A pool ROV has three identical thrusters, and each needs this propeller: 30,000 a year in all.

Datum is the flange face that the hub sits on. A 2.845 mm threaded stud rises 15.2 mm from it, and a locknut takes the last 3.6 mm or more. Round the stud stands a barrel 3.7 mm across and 3.6 mm high. Two prongs drive the hub. They are 0.8 mm thick and up to 2.2 mm high, opposite each other, between 2.75 and 4.5 mm from the axis.

The motor gives about 16 mN m at 3,000 rpm, and 25 mN m at stall. We want about 2.8 N of thrust at rest. Turning anticlockwise, seen from the stud's end, must push toward the flange. It also runs in reverse.

The nearest obstacle is 38 mm from the axis. Pupils handle it, and it will hit pool walls.

Thrust at rest sets diameter and pitch together. With 38 mm pitch at 50 turns a second, and no slip, the stream leaves at 1.9 m/s. A 44.5 mm disc then gives ½ x 1000 x 0.00156 x 1.9² = 2.8 N. It clears the nearest obstacle by 16 mm. The direction asked for makes it left-handed.

PA6 is tough enough for knocks against a wall, and moulding suits a twisted shape at this volume. There are two blades, which don't overlap along the axis, so a two-part mould can part along their edges. They thin from the hub toward the tips, where they are still about 0.8 mm thick in the middle.

The hub is 9 mm across and 10 mm long, which leaves the locknut its full thread. A cross slot, 1 mm wide and 2.6 mm deep, takes the prongs. They drive it positively, with 25 / (2 x 3.6) = 3.5 N each at stall. The 3.9 mm seat clears the barrel, and the 3.18 mm bore clears the stud.

The model, in FreeCAD:

```python
"""Propeller."""

import math
import FreeCAD as App
import Part
from FreeCAD import Vector

DRAFT = 1  # degrees; the hub and its bore take 0.6 of this
BORE_LEAD = 0.3
PROPELLER_D = 44.5
PROPELLER_PITCH = 38  # left-handed
PROPELLER_BORE = 3.18
HUB_D, HUB_L, HUB_EDGE = 9, 10, 0.4
DOG_SLOT_W, DOG_SLOT_H = 1, 2.6
BARREL_SEAT_D, BARREL_SEAT_H = 3.9, 4
BLADE_OUTLINE = [(3, 2.1), (8, 5.7), (13.5, 7.5), (19.3, 5.5)]  # radius, half width
BLADE_SECTIONS = [(2.8, 2.6, 2.8, 1.2), (6, 5.3, 2.2, 1.1), (10, 7.7, 1.7, 0.9), (14, 8.5, 1.4, 0.7), (18, 8.2, 1.1, 0.7), (23, 6, 0.8, 0.7)]  # radius, half width, middle and edge thickness


def tan(degrees):
    return math.tan(math.radians(degrees))


def helix_z(angle):
    """The height of the blade's middle surface, so many degrees from the blade's own axis."""
    return HUB_L / 2 - PROPELLER_PITCH * angle / 360


def spline(points):
    curve = Part.BSplineCurve()
    curve.interpolate(points)
    return curve.toShape()


def line(start, end):
    return Part.LineSegment(start, end).toShape()


def turned(points):
    """The solid of revolution about Z of a closed outline of (radius, height) points."""
    corners = [Vector(x, 0, z) for x, z in points]
    profile = Part.Face(Part.makePolygon(corners + corners[:1]))
    return profile.revolve(Vector(0, 0, 0), Vector(0, 0, 1), 360)


def blade():
    """One blade along +X: a helical sheet that thins toward its rim, trimmed to the oval outline."""
    sections = []
    for x, half, middle, edge in BLADE_SECTIONS:
        spots = [(half * k / 3, helix_z(math.degrees(math.atan2(half * k / 3, x))), middle - (middle - edge) * (k / 3) ** 2) for k in range(-3, 4)]
        face, back = ([Vector(x, y, z + side * t / 2) for y, z, t in spots] for side in (1, -1))
        sections.append(Part.Wire([spline(face), line(face[-1], back[-1]), spline(back), line(back[0], face[0])]))
    fin = Part.makeLoft(sections, True, False, False, 8)

    rim = [Vector(x, -y, 0) for x, y in BLADE_OUTLINE] + [Vector(PROPELLER_D / 2, 0, 0)] + [Vector(x, y, 0) for x, y in BLADE_OUTLINE[::-1]]
    outline = Part.Face(Part.Wire([spline(rim), line(rim[-1], rim[0])]))
    return fin.common(outline.extrude(Vector(0, 0, HUB_L)))


one_blade = blade()
r, bore, seat, draft = HUB_D / 2, PROPELLER_BORE / 2, BARREL_SEAT_D / 2, tan(0.6 * DRAFT)

hub = turned([(0, 0), (r - draft * HUB_L / 2, 0), (r, HUB_L / 2), (r - draft * HUB_L / 2, HUB_L), (0, HUB_L)])
top_edge = [e for e in hub.Edges if isinstance(e.Curve, Part.Circle) and e.CenterOfMass.z > HUB_L - 0.01]
hub = hub.makeFillet(HUB_EDGE, top_edge)

propeller = hub.multiFuse([one_blade, one_blade.rotated(Vector(0, 0, 0), Vector(0, 0, 1), 180)])

# the bore, with a seat for the barrel round the stud
propeller = propeller.cut(turned([
    (0, 0), (seat + BORE_LEAD, 0), (seat + draft * BARREL_SEAT_H, BORE_LEAD), (seat, BARREL_SEAT_H),
    (bore + draft * (HUB_L - BARREL_SEAT_H), BARREL_SEAT_H), (bore, HUB_L), (0, HUB_L)]))
propeller = propeller.cut(Part.makeBox(DOG_SLOT_W, 2 * HUB_D, DOG_SLOT_H, Vector(-DOG_SLOT_W / 2, -HUB_D, 0)))  # takes the two prongs

result = propeller
Part.show(result)
```
